This is the pane in front of a window robot's remote-control receiver and a red lamp. It should let infrared and the red light through but hide the circuit board.

The shell is 2 mm thick there and has a round-ended opening, 40.7 mm long and 20 mm wide. Take the opening's centre on the shell's inner face as datum, x along the opening. Behind the shell, the inner face is free for 30 mm each way in x. Across it there is little room: a moving button's flange comes to 10.8 mm from the centre on one side, and lamp holders to 14.5 mm on the other. The board lies 5.9 mm behind the inner face. A connector on it, 12 to 18 mm from the centre along x, passes under the opening's edge on the lamps' side and rises to 1.4 mm from the inner face.

The pane should be flush outside and must not push through under a thumb. It gets rain and cleaning fluid. We build 60,000 robots a year with one each.

Dark polycarbonate passes infrared, hides the board and survives a thumb, and moulding gives the stepped shape in one shot. The tint has to be a nearly black red that still passes about a tenth of the red lamp's light. That light crosses the pane once and shows; light that falls on the board and comes back crosses it twice, and only a hundredth is left. A clear red would show the board, and the common infrared black blocks everything below about 700 nm, and the red lamp with it.

The pane fills the opening with 0.1 mm of play all round, 40.5 x 19.8 mm, and is 2 mm thick so that it ends flush. Something has to stop it against the shell's inner face. A flange all round would come close to the button, so only the two ends carry ears: the 1.2 mm thick back layer is 47 mm long but no wider than the pane. Each ear reaches 3.25 mm past the pane's end, and glue there holds it. A thumb pushes the ears away from the shell, so the glue alone carries it. Under the ears only, it could peel, because the pane bends between them. The glue in the gap round the pane takes the push in shear: it is 104 mm long and 2 mm deep, so 100 N on about 200 mm² is 0.5 N/mm², and a good glue for these plastics bears 5 or more. The back layer clears the connector by only 0.2 mm, so it can't be thicker, and the glue under the ears must be a thin film. So the 0.1 mm gap has to be filled with glue all round and to its full depth, which also keeps water out.

A solid piece would be 3.2 mm thick. A hollow from behind leaves a 1.5 mm pane, which costs less light and moulds with less sink, and a 1.6 mm border at its mouth. The hollow leans 2 degrees so that it leaves the core. The gate sits on an ear, where the shell covers it.

The part in build123d (millimetres):

```python
"""Infrared window."""

from build123d import *

WALL = 2
DRAFT = 0.6
WINDOW_L = 40.5
WINDOW_W = 19.8
WINDOW_EARS = 47
FLANGE_T = 1.2
CUT = Mode.SUBTRACT


def drafted(sketch, root, tip, angle=DRAFT):
    """A sketch at height root, drawn up or down to height tip, narrowing by the draft angle."""
    solids = []
    for face in sketch.faces():
        face = face if face.normal_at().Z > 0 else -face
        solid = Solid.extrude_taper(face, (0, 0, abs(tip - root)), angle) if angle else Solid.extrude(face, (0, 0, abs(tip - root)))
        solids.append(Pos(0, 0, root) * (solid if tip > root else solid.mirror(Plane.XY)))
    return solids


def draw(sketch, root, tip, angle=DRAFT, mode=Mode.ADD):
    add(drafted(sketch, root, tip, angle), mode=mode)


def window_plan(grow, length=WINDOW_L):
    with BuildSketch() as plan:
        SlotOverall(length + 2 * grow, WINDOW_W + 2 * grow)
    return plan.sketch


with BuildPart() as window:
    extrude(window_plan(0), WALL)
    extrude(window_plan(0, WINDOW_EARS), -FLANGE_T)
    draw(window_plan(-1.6), -FLANGE_T, WALL - 1.5, 2, CUT)

result = window.part
```
